This compound gear takes the drive from a servo's motor pinion to the next wheel. Heights are in mm from its underside.

- It turns on a fixed 1.5 pin and rests on a boss round that pin. The boss is 3.4 across at height 0 and tapers at 20° a side to its top at 0.3. The gear must centre itself there before the pin goes in.
- Input: pinion of 10 teeth, module 0.25, 20°, shift +0.7, addendum 1.5 modules, centres 9.0, reaching from below up to 1.6.
- Output: wheel of 50 teeth, module 0.3, 20°, shift -0.55, addendum 0.65 modules, centres 9.0, from 1.6 to 3.0. It overlaps this gear.
- Another gear rides on top, at 3.2.
- Backlash 0.05 in each mesh, shared.

Input torque is 2.2 mN m at stall, and the speed is up to 16,500 rpm. Greased, damp air, up to 60 °C. 500,000 a year.

The centres fix the teeth: 72 - 10 = 62 on the wheel and 60 - 50 = 10 on the pinion. The wheel is 1.1 mm thick, which leaves 0.5 mm under the next wheel, and the pinion runs up to 3.2 mm.

Torque here is 2.2 x 6.2 = 13.6 mN m, or 9 N on a pinion tooth. Over 1.4 mm of face at module 0.3 that is 22 MPa before the form factor and about double with it. Plain PA6 just bears that at room temperature. Damp and at 60 °C it yields at about 30 MPa, against some 43 MPa in the tooth, so it would fail a stall there. The gear is therefore moulded in PA6 with 30% glass, which still holds about 70 MPa; a stall in damp heat is to be tested, and so is the wear of the motor pinion.

Nylon swells in damp air, and the first mesh has only 0.05 mm of backlash. In lasting damp, near 90% humidity, plain PA6 grows by about 1.5%: even in a wheel moulded 0.5% small, the pitch radius of 7.75 mm ends 0.08 mm over size, which takes 2 x 0.08 x tan 20° = 0.06 mm of backlash, and the mesh binds. With 30% glass the wheel grows by only about 0.5%. It is therefore moulded 0.5% small and grows to size in lasting damp; while dry it is 0.04 mm under size, which adds 2 x 0.04 x tan 20° = 0.03 mm of backlash.

A tapered recess in the underside, 3.6 mm wide and 0.3 mm deep, centres the gear on the boss. The bore is 1.54 mm, chamfered at both ends. Three gates, evenly spaced, keep the injection-moulded wheel round; their stubs sit in wells 0.3 mm deep, clear of what lies below.

The model, in build123d:

```python
"""First gear."""

import math
from collections import namedtuple
from build123d import *

DRAFT = 0.5
Stage = namedtuple("Stage", "module pinion wheel angle shift pinion_addendum wheel_addendum backlash")
STAGES = [Stage(0.25, 10, 62, 20, 0.7, 1.5, 0.55, 0.05), Stage(0.3, 10, 50, 20, 0.55, 1.4, 0.65, 0.05),
          Stage(0.4, 10, 35, 25, 0.35, 1.25, 0.8, 0.04), Stage(0.4, 16, 41, 20, 0.1, 1.1, 0.9, 0.03)]
ROOT_CLEARANCE = 0.25  # modules
GEAR1_FACE = 1.1
GEAR1_H = 3.2
GEAR1_SWELL = 0.005  # its wheel of nylon with 30% glass is moulded smaller by this share, and swells to size in lasting damp  #
GEAR1_PILOT_D, GEAR1_PILOT_H = 3.6, 0.3  # a recess that centres it on the deck's boss until its pin is in  #
GATES = 3
GEAR1_GATE_R = 3.4
GATE_WELL_D = 1.6
GATE_WELL = 0.3
GEAR_BORE = 1.54
PIN_MOUTH = 0.15
LOW = (Align.CENTER, Align.CENTER, Align.MIN)


def slope(degrees):
    return math.tan(math.radians(degrees))


def polar(radius, radians):
    return radius * math.cos(radians), radius * math.sin(radians)


def peg(d, z0, z1, at=((0, 0),), draft=DRAFT, mode=Mode.ADD):
    """Round bosses or holes, d across at z0 and narrowing toward z1."""
    radii = [d / 2, d / 2 - abs(z1 - z0) * slope(draft)][::1 if z1 > z0 else -1]
    with Locations(*[(x, y, min(z0, z1)) for x, y in at]):
        if draft:
            Cone(*radii, abs(z1 - z0), align=LOW, mode=mode)
        else:
            Cylinder(d / 2, abs(z1 - z0), align=LOW, mode=mode)


def teeth(stage, count, shift, addendum, mate_addendum, phase):
    """Spur teeth with involute flanks and round roots, thinned by half the backlash. A tooth lies on +x, turned on by phase pitches."""
    module, angle = stage.module, math.radians(stage.angle)
    pitch_r, step = module * count / 2, 2 * math.pi / count
    base_r, tip_r, root_r = pitch_r * math.cos(angle), pitch_r + module * addendum, pitch_r - module * (mate_addendum + ROOT_CLEARANCE)
    thick = module * (math.pi / 2 + 2 * shift * math.tan(angle)) - stage.backlash / 2

    def half(r):
        roll = math.acos(min(base_r / r, 1))
        return thick / (2 * pitch_r) + math.tan(angle) - angle - math.tan(roll) + roll

    foot_r = max(base_r, root_r + 0.3 * module)
    flank = [foot_r, (foot_r + tip_r) / 2, tip_r]
    edges = []
    for k in range(count):
        a = (k + phase) * step
        rise, fall = [polar(r, a - half(r)) for r in flank], [polar(r, a + half(r)) for r in flank[::-1]]
        edges += [Edge.make_three_point_arc(*rise), Edge.make_line(rise[-1], fall[0]), Edge.make_three_point_arc(*fall),
                  Edge.make_three_point_arc(fall[-1], polar(root_r, a + step / 2), polar(foot_r, a + step - half(foot_r)))]
    return Face(Wire(edges))


def pinion_teeth(number, phase=0):
    stage = STAGES[number]
    return teeth(stage, stage.pinion, stage.shift, stage.pinion_addendum, stage.wheel_addendum, phase)


def wheel_teeth(number, phase=0, swell=0):
    stage = STAGES[number]._replace(module=STAGES[number].module * (1 - swell))
    return teeth(stage, stage.wheel, -stage.shift, stage.wheel_addendum, stage.pinion_addendum, phase)


def mouth(d, z, into, at=((0, 0),), size=0.3):
    """The lead-in chamfer of a hole that opens at z and runs up (into = 1) or down (-1)."""
    peg(d + 2 * size, z, z + into * (size + 0.05), at, draft=45, mode=Mode.SUBTRACT)


def pin_bore(z0, z1):
    peg(GEAR_BORE, z0, z1, draft=0, mode=Mode.SUBTRACT)
    mouth(GEAR_BORE, z0, 1, size=PIN_MOUTH)


def gate_wells(radius):
    peg(GATE_WELL_D, 0, GATE_WELL, [polar(radius, 2 * math.pi * k / GATES) for k in range(GATES)], draft=20, mode=Mode.SUBTRACT)


with BuildPart() as gear:
    extrude(wheel_teeth(0, phase=0.5, swell=GEAR1_SWELL), GEAR1_FACE)
    extrude(pinion_teeth(1, phase=0.5), GEAR1_H)
    peg(GEAR1_PILOT_D, 0, GEAR1_PILOT_H, draft=20, mode=Mode.SUBTRACT)
    gate_wells(GEAR1_GATE_R)
    pin_bore(GEAR1_PILOT_H, GEAR1_H)
    mouth(GEAR_BORE, GEAR1_H, -1, size=PIN_MOUTH)

result = gear.part
```
